An electrode wheel turns on two bearings over a fixed spindle, held in a fork. Something must keep the wheel from shifting sideways, at each side.
- The spindle is 17 mm thick and doesn't turn.
- Each bearing's inner ring also stands still. It measures 17 x 21.2 mm, and its outer face is 14.5 mm from the wheel's middle.
- The fork's face is 15 mm from the wheel's middle.
- The bearing's outer ring and the wheel's hub, flush with the inner ring, turn and must stay free.
- Side loads on the wheel have to reach the fork here.
- Weld current, 6.7 kA at 50 Hz in all, flows through the spindle's two ends.

240 a year.

The gap from inner ring to fork is 0.5 mm, so a flat ring of that thickness locates the wheel both ways, and the turning hub keeps the same 0.5 mm of air.

The outside is 21 mm. That covers almost all of the 21.2 mm inner ring and stays off the outer ring, which would otherwise rub. The 17.2 mm bore slips over the spindle.

The ring closes round a conductor that carries thousands of amperes of alternating current. Ordinary steel would be magnetised, though half a gram of it would take up well under a watt; but it would rust beside the bearing, so I choose stainless 304, which is not magnetic and won't rust. It is laser-cut from 0.5 mm sheet, whose rolled faces are flat enough without further machining.

The model, in FreeCAD:

```python
"""Wheel shim. A side load goes from the wheel through the bearing and this ring into the fork. Zero on the inner ring's outer face, 14.5 mm from the wheel's middle; z points to the fork"""

import FreeCAD as App
import Part
from FreeCAD import Vector

SPINDLE = 17
WHEEL_SHIM = (21, 0.5)

diameter, thickness = WHEEL_SHIM
ring = Part.makeCylinder(diameter / 2, thickness)
bore = Part.makeCylinder((SPINDLE + 0.2) / 2, thickness + 2, Vector(0, 0, -1))

result = ring.cut(bore)
Part.show(result)
```
